- Covers the sharp end of an upright aluminium post, 35 mm square, at the top and bottom corners of an amusement machine. People brush past it and trolleys knock it.
- Datum: the outer corner of the post's end. One shape must serve all eight corners.
- On one outer face, 20 mm from the corner edge and 18 mm from the end, a steel sleeve of 8 mm diameter comes out of the post and ends 3.5 mm off its face. The sleeve is pushed in from outside once the cap is on the post, and a screw then clamps a 10 mm washer on it.
- On the other outer face, at the same place, a snap-in plug for an 8 mm hole closes a screwdriver access. It grips a wall of up to 3.2 mm.
- Rails meet the post's two inner sides, flush with its outer faces.
- A light strip on the post starts 40 mm from the end.
- 2,400 a year.

A quantity of 2,400 a year pays for a small mould, and PA6 takes knocks without chipping. The cap is a 3 mm top plate with two 3 mm walls on the post's outer faces. The inner sides stay open for the rails. With 0.5° of draft it leaves a straight-pull tool.

The walls reach 27 mm down the post, past the screws and short of the light strip. They run about 1 mm beyond the post's width and so hide the joint with the rail. Outer corners have a 3 mm radius and the top edge 1 mm.

Both walls get an 8.2 mm hole, so that either can face the screw. The holes are drilled after moulding, which saves side cores. At the screw the wall's outside stands 3.2 mm off the post, less than the sleeve's 3.5 mm. The washer therefore traps the cap but never squeezes the nylon.

The part in build123d (millimetres):

```python
"""Corner cap."""

from math import radians, tan
from build123d import *

POST = 35
PORT = 20
POST_Z, POST_LENGTH = 107, 1746
TOP_Z = 1835
CAP_T, CAP_HIGH, CAP_DRAFT = 3, 30, 0.5
POST_SLEEVE = (8, 1)
X = Vector(1, 0, 0)
Y = Vector(0, 1, 0)
CUT = Mode.SUBTRACT


def drill(places, way, d, depth, point=False):
    """Holes that enter at the places; with a point they end in the drill's cone."""
    with Locations(*[Plane(p, z_dir=way) for p in places]):
        Cylinder(d / 2, depth, align=(Align.CENTER, Align.CENTER, Align.MIN), mode=CUT)
        if point:
            with Locations((0, 0, depth)):
                Cone(d / 2, 0, d / 2 / tan(radians(59)), align=(Align.CENTER, Align.CENTER, Align.MIN), mode=CUT)


CAP_FOOT, CAP_LEAN = CAP_T - CAP_HIGH, tan(radians(CAP_DRAFT))


def make_cap_blank():
    """The outside of a corner cap, from the outer corner of the post's end."""
    with BuildPart() as blank:
        for z, a, b in ((CAP_FOOT, -CAP_T - CAP_LEAN * CAP_HIGH, POST + 1.3), (CAP_T, -CAP_T, POST + 1)):
            with BuildSketch(Plane.XY.offset(z)):
                with Locations(((a + b) / 2, (a + b) / 2)):
                    RectangleRounded(b - a, b - a, 3)
        loft()
        fillet(blank.faces().sort_by(Axis.Z)[-1].edges(), 1)
    return blank.part


holes = True

blank = make_cap_blank()
with BuildPart() as cap:
    add(blank)
    for z, a in ((CAP_FOOT, CAP_LEAN * CAP_FOOT), (0, 0)):
        with BuildSketch(Plane.XY.offset(z)):
            Polygon((a, a), (2 * POST, a), (2 * POST, 2 * POST), (a, 2 * POST), align=None)
    loft(mode=CUT)
    if holes:
        drill([(PORT, -2 * CAP_T, TOP_Z - POST_Z - POST_LENGTH)], Y, POST_SLEEVE[0] + 0.2, 2 * CAP_T)
        drill([(-2 * CAP_T, PORT, TOP_Z - POST_Z - POST_LENGTH)], X, POST_SLEEVE[0] + 0.2, 2 * CAP_T)

result = cap.part
```
